- This gear takes the waist motor's drive to a hollow reducer, in oil, at a robot's turning axis.
- Datum: the reducer's input flange face, on the axis. The flange is 184 mm across, with a pilot of 125.94 mm, 10 mm high, and six M10 threads 21 mm deep on a 78 mm radius.
- Mating pinion: 35 teeth, normal module 3, right-hand helix of 20°, on an axis 223.5 mm away. It spans from 1 mm below the datum to 39 mm above.
- Ratio: 3 to 1, slowing down.
- Room: the ceiling lies 52 mm above the datum, and the reducer's top 25 mm below it.
- Load: 75 N m peak at the pinion, both ways; gear speed up to 890 rpm.
- Needed: 400 a year.

Three to one on 35 teeth gives 105 teeth, left-hand, with a pitch diameter of 335 mm. Peak tooth force is 75 N m / 55.9 mm = 1,340 N. On a 34 mm face, root stress is about 1,340 / (34 × 3) × 2.5 = 33 MPa, and the flanks see about 250 MPa, so the teeth need no case hardening. The pinion overlaps the face at both ends.

I use a 42CrMo4 ring bought quenched and tempered. It is turned and drilled first and hobbed last, so no heat treatment warps the teeth.

The 126 mm bore centres on the pilot with 0.06 mm of play. A recess of 280 mm leaves a 16 mm web and a rim 24 mm thick below the teeth. It takes out weight and sinks the screw heads 8 mm below the gear's top. Six M10 screws at 25 kN hold 6 × 25,000 × 0.1 × 0.078 = 1,170 N m by friction, against 225 needed.

The model, in build123d:

```python
"""Centre gear."""

import math
from collections import namedtuple
from build123d import *

X = Vector(1, 0, 0)
Z = Vector(0, 0, 1)
STOCK = 3
LEAD_IN = 1
CLEAR = {3: 3.4, 4: 4.5, 5: 5.5, 6: 6.6, 8: 9, 10: 11, 12: 13.5, 16: 17.5, 20: 22, 24: 30}
GEAR_SCREWS = (78, 6)
MODULE = 3
GEAR_TEETH = 105
HELIX = 20
BACKLASH = 0.12
FACE_MODULE = MODULE / math.cos(math.radians(HELIX))
GEAR_WIDTH = 34
GEAR_WEB = 16
GEAR_BORE = 126
GEAR_RECESS = 280


def toward(angle):
    return X.rotate(Axis.Z, angle)


def circle_of(radius, count, start=None, z=0, about=(0, 0, 0)):
    """Evenly spaced points; without a start they straddle the X axis."""
    start = 180 / count if start is None else start
    return [Vector(about) + toward(start + 360 * k / count) * radius + Z * z for k in range(count)]


def profile(points, rounded=False):
    """A face in the XZ plane through (r, z); a third number breaks that corner, by a chamfer or a radius."""
    spots = [Vector(p[0], 0, p[1]) for p in points]
    face = Face(Wire.make_polygon(spots))
    for spot, point in zip(spots, points):
        if len(point) > 2:
            corner = [face.vertices().sort_by_distance(spot)[0]]
            face = face.fillet_2d(point[2], corner) if rounded else face.chamfer_2d(point[2], point[2], corner)
    return face


def spun(points, at=Plane.XY, rounded=True):
    """A body of revolution."""
    return at * Solid.revolve(profile(points, rounded), 360, Axis.Z)


Seat = namedtuple("Seat", "way at d top floor inner kind", defaults=(0, "face"))
Drilling = namedtuple("Drilling", "way at d depth tap thread pitch flat", defaults=(0, 0, 0, False))


def drilled(way, points, d, depth, flat=False):
    """Holes that open toward way at these points."""
    return [Drilling(way, Vector(p), d, depth, flat=flat) for p in points]


def seat_cut(seat):
    r, inner, top, floor = seat.d / 2, seat.inner / 2, seat.top, seat.floor
    if seat.kind == "bore":
        points = [(0, floor), (r, floor), (r, top - LEAD_IN), (r + LEAD_IN, top), (r + LEAD_IN, top + 1), (0, top + 1)]
    elif seat.kind == "spigot":
        points = [(inner, floor), (r, floor), (r, top + 1), (inner - LEAD_IN - 1, top + 1), (inner, top - LEAD_IN)]
    elif seat.kind == "rim":
        points = [(r + top - floor, floor), (r + top - floor, top + 1), (r - 1, top + 1)]
    else:
        points = [(0, floor), (r, floor), (r, top), (0, top)]
    foot = Vector(seat.at) - seat.way * Vector(seat.at).dot(seat.way)
    return spun(points, Plane(foot, z_dir=seat.way))


def hole_cut(hole):
    r, tip = hole.d / 2, 0 if hole.flat else hole.d / 2 * math.tan(math.radians(31))
    mouth = [(r, -hole.thread), (hole.tap / 2, -hole.thread), (hole.tap / 2, STOCK)] if hole.tap else [(r, STOCK)]
    return spun([(0, -hole.depth - tip), (r, -hole.depth), *mouth, (0, STOCK)], Plane(hole.at, z_dir=hole.way))


def cut_seats(seats):
    add([seat_cut(seat) for seat in seats], mode=Mode.SUBTRACT, clean=False)


def cut_holes(holes):
    add([hole_cut(hole) for hole in holes], mode=Mode.SUBTRACT)


ORIGIN = Vector(0, 0, 0)


def gear_outline(teeth):
    """The face of helical involute teeth of 20 degrees, the first on +X."""
    pitch, pressure = FACE_MODULE * teeth / 2, math.atan(math.tan(math.radians(20)) * FACE_MODULE / MODULE)
    base, root, tip = pitch * math.cos(pressure), pitch - 1.25 * MODULE, pitch + MODULE

    def half_tooth(r):
        rolled = [math.tan(a) - a for a in (pressure, math.acos(min(base / r, 1)))]
        return math.degrees((math.pi * FACE_MODULE / 2 - BACKLASH) / (2 * pitch) + rolled[0] - rolled[1])

    radii, edges = [root + (tip - root) * k / 6 for k in range(7)], []
    for k in range(teeth):
        middle = 360 * k / teeth
        up = [toward(middle - half_tooth(r)) * r for r in radii]
        down = [toward(middle + half_tooth(r)) * r for r in reversed(radii)]
        edges += [Edge.make_spline(up), Edge.make_line(up[-1], down[0]), Edge.make_spline(down),
                  Edge.make_line(down[-1], toward(middle + 360 / teeth - half_tooth(root)) * root)]
    return Face(Wire(edges))


def toothed(teeth, width, helix):
    twist = math.degrees(2 * width * math.tan(math.radians(helix)) / (FACE_MODULE * teeth))
    return Solid.extrude_linear_with_rotation(gear_outline(teeth), ORIGIN, Z * width, twist)


GEAR_HOLES = drilled(Z, circle_of(*GEAR_SCREWS, z=GEAR_WEB), CLEAR[10], GEAR_WEB + 2)

with BuildPart() as gear:
    add(toothed(GEAR_TEETH, GEAR_WIDTH, -HELIX))
    cut_seats([Seat(Z, ORIGIN, GEAR_RECESS, GEAR_WIDTH + 1, GEAR_WEB), Seat(-Z, ORIGIN, GEAR_BORE, 0, -GEAR_WEB - 1, kind="bore")])
    cut_holes(GEAR_HOLES)

result = gear.part
```
